By hand alone, this ring must lock and free the folding joint of a drone's arm. Measured from the plane where the joint's halves butt, the fixed half has an M39 x 2 thread over the 10 mm inboard, and the arm has a 35.92 mm barrel for 19 mm outboard, then a 33 mm tail along which the ring moves back 62 mm in all; an O-ring in the barrel, 15.5 mm out and 36.5 mm across before it is squeezed, must drag on it. A 3 g landing tries to open the joint with up to 13 N m, about 460 N at the barrel's outer shoulder, in spray and dust, and 1,600 are needed a year.

A union nut does this: the thread pulls on the fixed half, and a lip behind the barrel's shoulder draws the arm home without play. Five turns free it.

The lip is 3 mm thick with a 33.2 mm bore, so it slides on the tail. If only a third of its circumference carries the 460 N, the shear is about 4 MPa. The 36 mm bore ahead of it runs over the barrel and squeezes the O-ring, which keeps vibration from turning the ring.

It is turned from 6061 and anodised against the spray.

Outside it is 43 mm, which leaves 2 mm over the thread. Twelve flutes, 1.2 mm deep, give wet fingers a grip. They start 6 mm outboard of the butt plane, beyond the thread, so they do not thin that wall.

CAD program (build123d, mm):

```python
"""Lock collar."""

from build123d import *

BARREL_D = 36
SLEEVE_BARREL = 19
COLLAR_M, COLLAR_PITCH, COLLAR_THREAD = 39, 2, 10  # M39 x 2 on the joint's fixed half: a union nut, whose lip draws the butt faces together
COLLAR_D, COLLAR_LIP, COLLAR_LIP_D, COLLAR_GRIP = 43, 3, 33.2, 6
COLLAR_END = SLEEVE_BARREL + COLLAR_LIP
FLUTES, FLUTE_D, FLUTE_DEPTH = 12, 9, 1.2


def outline(corners, plane=Plane.XY):
    """A sketch through corners (u, v); a third size rounds that corner, or chamfers it if negative."""
    with BuildSketch(plane) as sketch:
        Polygon(*[corner[:2] for corner in corners], align=None)
        for u, v, *size in corners:
            if size:
                vertex = sketch.vertices().sort_by_distance((u, v, 0))[0]
                fillet(vertex, size[0]) if size[0] > 0 else chamfer(vertex, -size[0])
    return sketch.sketch


def half_section(steps, axis="Z"):
    """The sketch of a turned piece from steps (along, diameter, corner size)."""
    return outline([(a, d / 2, *c) if axis == "X" else (d / 2, a, *c) for a, d, *c in steps], Plane.XZ)


COLLAR_CORE = COLLAR_M - 1.082 * COLLAR_PITCH
THREAD_END, RUN_OUT = COLLAR_PITCH / 2, 2 * COLLAR_PITCH
COLLAR_STEPS = [(-COLLAR_THREAD, COLLAR_M), (-COLLAR_THREAD, COLLAR_D, -0.3), (COLLAR_END, COLLAR_D, -1), (COLLAR_END, COLLAR_LIP_D, -0.3), (SLEEVE_BARREL, COLLAR_LIP_D, -0.3),
                (SLEEVE_BARREL, BARREL_D), (RUN_OUT + 1.5, BARREL_D), (RUN_OUT, COLLAR_CORE), (THREAD_END, COLLAR_CORE), (THREAD_END, COLLAR_M)]
FLUTE_CIRCLE = COLLAR_D + FLUTE_D - 2 * FLUTE_DEPTH

with BuildPart() as collar:
    revolve(half_section(COLLAR_STEPS, "X"), Axis.X)
    with BuildSketch(Plane.YZ.offset(COLLAR_GRIP)):
        with PolarLocations(FLUTE_CIRCLE / 2, FLUTES):
            Circle(FLUTE_D / 2)
    extrude(amount=COLLAR_END, mode=Mode.SUBTRACT)

result = collar.part
```
